An outdoor substation door has to stop at 100° and stay there in a gust from either side until someone lifts a stay by hand. With the door shut, and measured from the hinge axis along the doorway and into the house, the stay's pivot on the door is at 110 and 69 mm and a fixed peg on the frame at 300 and 109 mm. Both are 8 mm shoulders, 6 mm long; the pivot stands upright, and the peg hangs from above with a 13 mm head at its lower end. A gust of 250 N at the edge of a 1055 mm leaf loads the stay with 2.2 kN, rain reaches it whenever the door is open, and six doors a house call for 1800 a year.

As the door swings, the distance from pivot to peg runs from 189 to 340 mm. A flat bar with a slot follows that. The slot runs from 186 to 340 mm from the pivot hole, so its far end stops the door at 100°.

To hold the door there, the underside has a round seat at that end, 14 mm wide and 2.5 mm deep. The bar drops over the peg's head by its own weight, and the door can't close until the bar is lifted.

The bar is 25 x 5 mm, which fits the 6 mm shoulders with 1 mm to spare for tilting. When the gust pulls, the 69 mm² left beside the seat sees 2.2 kN / 69 = 32 MPa. When it pushes, the head bears on 4.7 x 2.5 mm of the seat's edge at about 185 MPa, below S235's yield. Buckling would need 3.1 kN, counting only the slotted section.

It is laser-cut, then counterbored, and zinc plating keeps the slot from rusting.

The model, in FreeCAD:

```python
"""Wind stay."""

import FreeCAD as App
import Part
from FreeCAD import Vector

SHEET = 2
PIVOT_HOLE = 8.3
REBATE = 40
HINGE_R = 7
DOOR_SWING = 100
STAY_T = 5
STAY_REACH = 60
STAY_ON_LEAF = 110
STAY_ON_FRAME = 300
STAY_SEAT = (14, 2.5)


def slot(start, end, d):
    """A slot along X, STAY_T thick, with its end centres at start and end."""
    r = d / 2
    edges = [
        Part.LineSegment(Vector(start, -r, 0), Vector(end, -r, 0)).toShape(),
        Part.Arc(Vector(end, -r, 0), Vector(end + r, 0, 0), Vector(end, r, 0)).toShape(),
        Part.LineSegment(Vector(end, r, 0), Vector(start, r, 0)).toShape(),
        Part.Arc(Vector(start, r, 0), Vector(start - r, 0, 0), Vector(start, -r, 0)).toShape(),
    ]
    return Part.Face(Part.Wire(edges)).extrude(Vector(0, 0, STAY_T))


# from the hinge
STAY_PIVOT = Vector(STAY_ON_LEAF, HINGE_R + SHEET + STAY_REACH, 0)
STAY_PIN = Vector(STAY_ON_FRAME, HINGE_R + REBATE + SHEET + STAY_REACH, 0)
swung_pivot = App.Rotation(Vector(0, 0, 1), -DOOR_SWING).multVec(STAY_PIVOT)
STAY_SLOT = (STAY_PIN.Length - STAY_PIVOT.Length - 3, (STAY_PIN - swung_pivot).Length - 0.1)

near, far = STAY_SLOT
bar = slot(0, far + 6, 25)
bar = bar.cut(slot(near, far, PIVOT_HOLE))
bar = bar.cut(Part.makeCylinder(PIVOT_HOLE / 2, STAY_T))
# drops over the peg's head and holds the open leaf until it is lifted
bar = bar.cut(Part.makeCylinder(STAY_SEAT[0] / 2, STAY_SEAT[1], Vector(far, 0, 0)))

result = bar.removeSplitter()
Part.show(result)
```
